A switch handle is locked in OFF by lifting a flap in its grip and hanging padlocks through it. The flap also drives the locking plunger.

Datum: the flap's 3 mm pivot pin; X toward the grip's free end, Y off the door.
- It lies in a channel 16.3 mm wide, X −11.6 to 51, floor at Y −4; under the nose, behind the pivot, at Y −8.2. A slot in the floor, 4 mm wide, X 19.2 to 37.6, goes down to Y −11.2. The grip's top is at Y 9.
- The plunger's head, 8.4 mm across, is centred at X −5, top at Y −3. Lifting the flap 36° must push it 5.5 mm; a hung padlock must keep it at least 4 mm down. It resists with up to 35 N.
- Up to three padlocks, shackles 5 to 6 mm, hidden when the flap is down.
- Easy to lift with a gloved finger.
- 20,000 a year.

The flap is a two-armed lever. Its nose reaches 11 mm behind the pivot and presses the plunger; its tail reaches 50 mm forward. The nose meets the plunger about 7 mm from the pivot, so 35 N there asks for only 35 × 7 / 50 = 5 N at the tail's end, or 11 N at the outermost ridge on top.

I mould it in PA6-GF30 as a skin 2.5 mm thick and 16 mm wide over a central web of 3 mm. The web has three holes of 6.5 mm and dips into the channel's slot when the flap is down. Lifted 36°, the holes come up to the grip's top. A shackle then rests on the grip and keeps the flap about 30° up, with the plunger still about 4.8 mm down.

The nose's tip is rounded to only 0.5 mm, because a rounding of 0.8 mm would push the plunger 5.36 mm at the full 36°, 0.14 mm short of the 5.5 mm asked. The centre of the 0.5 mm rounding lies 10.27 mm behind the pivot and 2.5 mm below it, so the push is 10.27 sin 36° + 2.5 cos 36° + 0.5 − 3 = 5.56 mm.

Three rounded ridges on top give a gloved finger hold. The pivot runs in a barrel across the full width. It and the padlock holes point the same way, so the mould opens along them and needs no slides.

CAD program (CadQuery, mm):

```python
"""Padlock flap. Drawn with Y off the door and X from the handle's turning axis, so that the pivot pin, the brief's datum, is at X -11.5, Y 37. Lifted, its nose presses the plunger and its web shows three padlock holes."""

import cadquery as cq

DRAFT = 0.5
FLAP_W = 16
FLAP_NOSE = -22.5
FLAP_END = 39
FLAP_TOP = 46.8
PIVOT_X = -11.5
PIVOT_Z = 37
RIBS = (-3.5, 3.5, 10.5)
SHACKLES = ((5.3, 39.7), (12.9, 35.3), (20, 31.2))  # a padlock in any one holds the flap 30 degrees up
WEB_FLOOR = 25.8
WEB_SLOT = (7.7, 26.1)
PLUNGER_TOP = 34


def outline(*corners):
    """A polygon of corners (x, y), or (x, y, radius) where they are round."""
    sketch = cq.Sketch().polygon([c[:2] for c in corners + corners[:1]])
    for x, y, r in (c for c in corners if len(c) == 3):
        sketch = sketch.reset().vertices(cq.selectors.NearestToPointSelector((x, y, 0))).fillet(r)
    return sketch.reset()


skin = outline(
    (FLAP_NOSE + 2.8, PLUNGER_TOP),
    (FLAP_NOSE + 6.8, FLAP_TOP - 2.5, 4.5),
    (FLAP_END + 1, FLAP_TOP - 2.5),
    (FLAP_END + 1, FLAP_TOP),
    (FLAP_NOSE + 5, FLAP_TOP, 7),
    (FLAP_NOSE, PLUNGER_TOP, 0.5),  # a rounder tip would push the plunger less than 5.5
)
flap = cq.Workplane("XY").placeSketch(skin).extrude(FLAP_W / 2, taper=DRAFT)

ribs = (
    cq.Workplane("XY")
    .pushPoints([(x, FLAP_TOP - 2) for x in RIBS])
    .circle(3.1)
    .extrude(FLAP_W / 2, taper=DRAFT)
    .cut(
        cq.Workplane("XY", origin=(RIBS[0] - 4, 0, -1))
        .box(FLAP_END, FLAP_TOP - 2, FLAP_W, centered=False)
    )
)
boss = (
    cq.Workplane("XY")
    .center(PIVOT_X, PIVOT_Z)
    .circle(PIVOT_Z - PLUNGER_TOP)
    .extrude(FLAP_W / 2, taper=DRAFT)
)
flap = flap.union(ribs).union(boss).mirror("XY", union=True)

# pointer
half = FLAP_W / 2 + 0.2
pointer = outline(
    (FLAP_END, half, 3),
    (FLAP_NOSE, half, FLAP_W / 2),
    (FLAP_NOSE, -half, FLAP_W / 2),
    (FLAP_END, -half, 3),
)
flap = flap.intersect(cq.Workplane("XZ").placeSketch(pointer).extrude(-2 * FLAP_TOP))

# web
web = (
    outline(
        (FLAP_NOSE + 1.5, PLUNGER_TOP),
        (PIVOT_X, PLUNGER_TOP),
        (-6, PIVOT_Z),
        (1, 36.2),
        (5, 34.4),
        (8, 33.4),
        (10.5, 30),
        (17, WEB_FLOOR, 3),
        (23, WEB_FLOOR, 3),
        (WEB_SLOT[1] - 1, 30, 3),
        (WEB_SLOT[1] - 0.5, 35),
        (FLAP_END - 1, 39),
        (FLAP_END - 1, FLAP_TOP - 1.2),
        (FLAP_NOSE + 6, FLAP_TOP - 1.2, 6),
    )
    .push(SHACKLES)
    .circle(3.25, mode="s")
    .reset()
)
flap = flap.union(cq.Workplane("XY").placeSketch(web).extrude(1.5, both=True))

pivot = cq.Workplane("XY").center(PIVOT_X, PIVOT_Z).circle(1.6).extrude(FLAP_W, both=True)
result = flap.cut(pivot)
```
